Two of these parts join the lower plates of a rack-carrying robot to its top plate, each under 900 N. In mm, x runs forward from the wheel axle and z up from the floor. The lower plates' tops lie at z 124 beyond |x| 92 (M6 at x ±112, ±134; 6 mm dowels at ±123), and the top plate's underside at z 290 (M6 at ±45, ±100; dowel at 72; M5 at 0). An 80 mm gearbox flange around x 0, z 90 crosses the part's plane and swings 6.6 up and down; a cover's floor rests at z 173 beyond |x| 123, on M5 at ±132. Cables cross in 20 mm grommet holes at x/z −68/120 and 68/114. Electrical units and guards need M4 at z 195 and 255 for x −62, −5, 21, 52, 90, and at 60/153, 120/153, ±22/165, −86/165, −51.5/165, ±112/280, ±32/144. Room across: 14. Yearly: 200.

Strength doesn't decide this plate. Over the gearbox it is still 152 mm high; 900 N in the middle of a 242 mm span gives 54 N m, and in 10 mm steel 1.4 MPa. The edge screws set the thickness: 10 mm leaves 2 mm beside each M6 thread.

I cut the outline by laser from S235 and zinc-plate it. The lower edge touches its neighbours only from |x| 102 to 140; inward of that it steps up by 2 mm, so just these lands are milled. Four 8 mm holes hold the plate down for that.

The arch has a radius of 48 mm. The flange needs 40 plus 6.6, which leaves 1.4. Beside it two ears reach down to z 94 and give the cable holes metal all round. Above z 173 the plate narrows from |x| 140 to 120, and the step is the ledge for the cover. The M4 threads go right through, so one plate serves both sides.

The part in build123d (millimetres):

```python
"""Upright."""

from functools import cache
from build123d import *

LENGTH = 590
BASE_H = 300
SLOT_Z1 = 173
PLATE_T = 10
END_Z = 114
TOP_Z = BASE_H - PLATE_T
UPRIGHT_X = 140
UPRIGHT_NECK_X = 120
ARCH_R, EAR_X0, EAR_X1, EAR_Z = 48, 50, 88, 94  # room for the gearbox, and at each side of it an ear for cables
LEAD_HOLES = [(-68, 120), (68, 114)]  # x and z of the grommets in the ears
FOOT_SCREW_X, FOOT_DOWEL_X, HEAD_SCREW_X, HEAD_DOWEL_X, LEDGE_SCREW_X = (112, 134), 123, (-100, -45, 45, 100), 72, 132
DOWEL_D = 6
LAND_X = 102
LAND_RELIEF = 2
HOLD_D = 8  # the steel plates are screwed down through these holes for milling
UPRIGHT_HOLD = [(-80, 140), (80, 140), (-85, 268), (71, 266)]
UNIT_Z = 225
UNIT_PITCH = 60
CONTACTOR_X, RAIL_FUSE_X, DRIVER_X = (90, 52), (21, -5), -62
FUSE_X, FUSE_Z = 90, 153  # ahead of the wheels, behind the front shell: the battery's fuses on the left, its breaker on the right
RELAY_Z, RELAY_PITCH = 165, 44
CABLE_HOLE = 20
HOOK_X = 112
HOOK_SCREW_Z = 280
CLIP_Z = 165
CLIP_ARM = 8
CLIP_AT = {7: (-63, 1), 4: (-76, -1)}  # for the leads of motor and encoder: x, and the way to the screw
WHEEL_D = 180
AXLE_Z = WHEEL_D / 2
PITCH = {3: 0.5, 4: 0.7, 5: 0.8, 6: 1, 8: 1.25}
UP = (0, 0, 1)
HANG = (Align.CENTER, Align.CENTER, Align.MAX)
SIDES = (1, -1)
CUT = Mode.SUBTRACT


def pair(x, y):
    return [(x, y), (x, -y)]


def at(point, axis=UP, across=None):
    """A place with its z along the axis."""
    return Plane(origin=point, x_dir=across or ((0, 1, 0) if abs(axis[0]) > 0.9 else (1, 0, 0)), z_dir=axis).location


UNIT_SCREWS = pair(0, UNIT_PITCH / 2)
FUSE_SCREWS = [(k * UNIT_PITCH / 2, 0) for k in SIDES]
GUARD_SCREWS = [(k * 32, 54) for k in SIDES]  # from the wheel's axis
RELAY_SCREWS = [(k * RELAY_PITCH / 2, 0) for k in SIDES]
HOOK_SCREWS = [(k * HOOK_X, HOOK_SCREW_Z) for k in SIDES]
CLIP_SCREWS = [(x + way * (d / 2 + CLIP_ARM), CLIP_Z) for d, (x, way) in CLIP_AT.items()]
UPRIGHT_TAPS = [(x, UNIT_Z + y) for x in (*CONTACTOR_X, *RAIL_FUSE_X, DRIVER_X) for _, y in UNIT_SCREWS] + [(FUSE_X + x, FUSE_Z) for x, _ in FUSE_SCREWS] + [(x, RELAY_Z) for x, _ in RELAY_SCREWS]
UPRIGHT_TAPS += HOOK_SCREWS + CLIP_SCREWS + [(x, AXLE_Z + z) for x, z in GUARD_SCREWS]


@cache
def tapped(d, depth):
    """A blind tapped hole that goes down from z = 0, with its pilot three pitches deeper."""
    with BuildPart() as hole:
        Cylinder(d / 2, depth, align=HANG)
        Cylinder((d - PITCH[d]) / 2, depth + round(3 * PITCH[d], 1), align=HANG)
    return hole.part


def drill(*patterns):
    """Through holes in the piece that is being built; each pattern is (diameter, points)."""
    for d, points in patterns:
        add([Solid.make_cylinder(d / 2, 2 * LENGTH, Plane((x, y, -LENGTH))) for x, y in points], mode=CUT)


@cache
def upright_outline():
    """Seen from the side: x along the robot, y its height."""
    foot = END_Z + PLATE_T
    eased = foot + LAND_RELIEF
    half = [(EAR_X0, eased), (EAR_X0, EAR_Z), (EAR_X1, EAR_Z), (EAR_X1, eased),
            (LAND_X, eased), (LAND_X, foot), (UPRIGHT_X, foot), (UPRIGHT_X, SLOT_Z1), (UPRIGHT_NECK_X, SLOT_Z1), (UPRIGHT_NECK_X, TOP_Z)]
    with BuildSketch() as outline:
        Polygon(*half, *[(-x, y) for x, y in half[::-1]], align=None)
        fillet([v for v in outline.vertices() if v.Y < END_Z], 10)
        fillet([v for v in outline.vertices() if (round(abs(v.X)), round(v.Y)) in ((EAR_X0, eased), (EAR_X1, eased), (UPRIGHT_NECK_X, SLOT_Z1))], 4)
        with Locations(*LEAD_HOLES):
            Circle(CABLE_HOLE / 2, mode=CUT)
        with Locations((0, AXLE_Z)):
            Circle(ARCH_R, mode=CUT)
        with Locations(*UPRIGHT_HOLD):
            Circle(HOLD_D / 2, mode=CUT)
    return outline.sketch


EDGE_TAP_DEEP, EDGE_DOWEL_DEEP = 18, 12


def in_edge(xs, height, way, t):
    """Places on the upper (1) or lower (-1) edge of a plate that stands upright."""
    return [at((x, height, t / 2), (0, way, 0)) for x in xs]


UPRIGHT_EDGE_M6 = in_edge([k * x for x in FOOT_SCREW_X for k in SIDES], END_Z + PLATE_T, -1, PLATE_T) + in_edge(HEAD_SCREW_X, TOP_Z, 1, PLATE_T)
UPRIGHT_EDGE_M5 = in_edge([k * LEDGE_SCREW_X for k in SIDES], SLOT_Z1, 1, PLATE_T) + in_edge([0], TOP_Z, 1, PLATE_T)
UPRIGHT_EDGE_DOWELS = in_edge([k * FOOT_DOWEL_X for k in SIDES], END_Z + PLATE_T, -1, PLATE_T) + in_edge([HEAD_DOWEL_X], TOP_Z, 1, PLATE_T)


@cache
def dowel_hole():
    """Reamed to its depth, with the pilot a little deeper."""
    with BuildPart() as hole:
        Cylinder(DOWEL_D / 2, EDGE_DOWEL_DEEP, align=HANG)
        Cylinder(DOWEL_D / 2 - 0.1, EDGE_DOWEL_DEEP + 2, align=HANG)
    return hole.part


@cache
def make_upright():
    with BuildPart() as plate:
        extrude(upright_outline(), PLATE_T, dir=UP)
        drill((4, UPRIGHT_TAPS))
        for places, hole in ((UPRIGHT_EDGE_M6, tapped(6, EDGE_TAP_DEEP)), (UPRIGHT_EDGE_M5, tapped(5, EDGE_DOWEL_DEEP)), (UPRIGHT_EDGE_DOWELS, dowel_hole())):
            with Locations(*places):
                add(hole, mode=CUT)
    return plate.part


result = make_upright()
```
